Needed: 10,000 valve plates a year for a hydraulic orbital motor. The plate carries oil between a turning disc valve behind it and seven working chambers in front, at up to 250 bar.

- Disc side: twelve radial windows pass, 5.6 mm wide, with end centres at radii 21.5 and 24.5. No window here may join two of them.
- Gear side: chambers centred at -64.3° and every 51.4° onward, out to radius 32. Six lobes sweep over them, and a feed must not be shut off by a lobe. The star's open centre reaches radius 19.
- A 14 mm drive shaft passes through, up to 2.1 mm off centre; its 19.5 mm head passes at assembly.
- Two 4.8 mm check balls let case oil from 5 mm holes (radius 38, -110° and -70°, gear side) into 4 mm holes (radius 37, -105° and -75°, disc side), never back.
- M10 bolts on a 104 mm circle at 45°; 5 mm dowels at radius 49, 56° and 146°.
- An 85 x 2 O-ring on the disc side, its groove drained through to the gear side at radius 38, 90°.

Each chamber gets one passage made of two overlapping pockets, both milled straight down. From the disc side a 5.6 mm window goes 10 mm deep. From the gear side an 8 mm feed, set further out, goes 7 mm deep. In a 14 mm plate they overlap by 3 mm, so no slanted drilling is needed.

A slot 12.6 mm long crosses the outer end of every feed. It reaches past both sides of a lobe, so the smallest chamber stays connected. The feeds begin at radius 22.5, which leaves 3.5 mm of sealing land to the star's open centre.

The 22 mm bore clears the drive shaft and its head. Each ball lies in a 6 mm pocket and shuts against the edge of a 3 mm hole, with about 0.8 mm of lift.

The blank is cast ductile iron with raw sides. Both faces are working faces, so they are ground, nitrided and lapped. A 3 mm hole and a nick vent the O-ring groove.

CAD program (build123d, mm):

```python
"""Valve plate."""

import math
from build123d import *

PLATE_T = 14
BODY, LUG_R, DRAFT = 103, 12, 1
BOLT_CIRCLE = 104
BOLT_HOLE = 10.5
BOLT_XY = BOLT_CIRCLE / 2 * math.sqrt(0.5)
BOLTS = [(x * BOLT_XY, y * BOLT_XY) for x, y in ((1, 1), (-1, 1), (-1, -1), (1, -1))]
SECTION_RING = 85
GROOVE_W = 2.7
GROOVE_H = 1.5
DOWEL_D = 5
DOWEL_R = 49
DOWEL_ANGLES = (56, 146)
SLIP = 0.03
ROLLERS = 7
ROLLER_ANGLES = [-90 + 360 * k / ROLLERS for k in range(ROLLERS)]
CHAMBER_ANGLES = [a + 180 / ROLLERS for a in ROLLER_ANGLES]
LEAK_R = 38
LEAK_ANGLES = (-110, -70)  # between a roller and a chamber's feed, 3 or more from both
NICK_R, NICK_W, VENT_ANGLE, VENT_D = (LEAK_R, SECTION_RING / 2), 2.5, 90, 3  # nicks and a vent drain the O-ring grooves, so that no pressure builds in the joints
WINDOW_W, WINDOW_R, WINDOW_H = 5.6, (21.5, 24.5), 10
FEED_W, FEED_R, FEED_H, PLATE_BORE = 8, (26.5, 28), 7, 22
CROSS_R, CROSS_L = 29.3, 7  # a slot across each feed's outer end stays open on both sides of a lobe
BALL_R = 37
BALL_POCKET = 6
BALL_DEPTH = 4.5
BALL_SEAT = 3
FLIP = Rot(180, 0, 0)


def polar(r, angle):
    return r * math.cos(math.radians(angle)), r * math.sin(math.radians(angle))


def turned(*points):
    """A solid of revolution from (diameter, z) corners."""
    with BuildPart() as part:
        with BuildSketch(Plane.XZ):
            Polygon(*[(d / 2, z) for d, z in points], align=None)
        revolve(axis=Axis.Z)
    return part.part


def tube(outside, bore, length):
    return turned((bore, 0), (outside, 0), (outside, length), (bore, length))


def drilled(d, depth):
    """A blind hole down from z = 0, with the point of a 140 degree drill."""
    return turned((0, 0), (0, -depth - d / 2 * math.tan(math.radians(20))), (d, -depth), (d, 0))


def ring_groove(bore):
    """The groove for a section's O-ring, in its rear face."""
    return tube(bore + 2 * GROOVE_W, bore, GROOVE_H)


def section():
    """The body's outline: four lugs, joined by bulging arcs that touch them."""
    flat = BODY / 2 - LUG_R
    back = (2 * BOLT_XY**2 - flat**2) / (2 * (flat - BOLT_XY))  # from the axis to an arc's centre
    way = Vector(BOLT_XY, BOLT_XY + back).normalized() * LUG_R
    x, y, corner = BOLT_XY + way.X, BOLT_XY + way.Y, BOLT_XY + LUG_R * math.sqrt(0.5)
    with BuildSketch() as outline:
        with BuildLine():
            for arc in (((y, x), (corner, corner), (x, y)), ((x, y), (0, BODY / 2), (-x, y))):
                for k in range(4):
                    ThreePointArc(*[Vector(p).rotate(Axis.Z, 90 * k) for p in arc])
        make_face()
    return outline.sketch


def drafted(outline, top, height):
    """A cast prism that hangs from its parting plane."""
    with BuildPart() as part:
        with BuildSketch(Plane.XY.offset(top)):
            add(outline)
        extrude(amount=-height, taper=DRAFT)
    return part.part


def windows(angles, radii, width):
    """Radial slots with round ends."""
    with BuildSketch() as slots:
        with Locations(*[Pos(polar(sum(radii) / 2, a)) * Rot(0, 0, a) for a in angles]):
            SlotCenterToCenter(radii[1] - radii[0], width)
    return slots.sketch


DOWELS = [polar(DOWEL_R, a) for a in DOWEL_ANGLES]
LEAKS, BALLS = ([polar(r, a) for a in LEAK_ANGLES] for r in (LEAK_R, BALL_R))


def stack_plate(height, bore, nicks):
    """The plate's body, with its bore, bolt holes, O-ring groove and the nicks that drain the groove."""
    with BuildPart() as part:
        add(drafted(section(), height, height))
        Hole(bore / 2)
        with Locations(*BOLTS):
            Hole(BOLT_HOLE / 2)
        add(ring_groove(SECTION_RING), mode=Mode.SUBTRACT)
        extrude(windows(nicks, NICK_R, NICK_W), GROOVE_H, mode=Mode.SUBTRACT)
    return part.part


with BuildPart() as part:
    add(stack_plate(PLATE_T, PLATE_BORE, [VENT_ANGLE]))
    with Locations(polar(LEAK_R, VENT_ANGLE)):
        Hole(VENT_D / 2)
    with Locations(*DOWELS):
        Hole((DOWEL_D + SLIP) / 2)
    extrude(windows(CHAMBER_ANGLES, WINDOW_R, WINDOW_W), WINDOW_H, mode=Mode.SUBTRACT)
    with BuildSketch(Plane.XY.offset(PLATE_T)):
        add(windows(CHAMBER_ANGLES, FEED_R, FEED_W))
        with PolarLocations(CROSS_R, ROLLERS, CHAMBER_ANGLES[0]):
            SlotCenterToCenter(CROSS_L, WINDOW_W, rotation=90)
    extrude(amount=-FEED_H, mode=Mode.SUBTRACT)
    with Locations(*[Pos(p) * FLIP for p in BALLS]):
        add(drilled(BALL_POCKET, BALL_DEPTH), mode=Mode.SUBTRACT)
        Hole(BALL_SEAT / 2)

result = part.part
```
